A rental firm wants each of its wrist units, 800 a year, to carry a coloured label that survives wiping and knocks between hires. It lies in a recess in the flat, hard anodised side of the housing, 43 mm long, 11 mm high and 0.4 mm deep, with fully round ends, and nothing may stand out past the side face. Coolant splashes reach it, and it carries no load.

A label that stands proud gets caught and peeled, so this one has to end below the side face with its adhesive included. Polycarbonate film of 0.25 mm leaves 0.15 mm of the recess for that, and it is tough enough for wiping.

The film is self-adhesive and is blanked on a steel-rule die, a cheap tool for a plain outline. I make it 42.6 x 10.6 mm, which leaves 0.2 mm all round, so it can be laid in by hand without riding up on the edge. The round ends follow the recess and leave no corner to lift.

CAD program (build123d, mm):

```python
"""Label."""

from build123d import *

LABEL_L = 43
LABEL_H = 11
LABEL_T = 0.25
LABEL_PLAY = 0.2

with BuildPart() as label:
    with BuildSketch():
        SlotOverall(LABEL_L - 2 * LABEL_PLAY, LABEL_H - 2 * LABEL_PLAY)
    extrude(amount=LABEL_T)

result = label.part
```
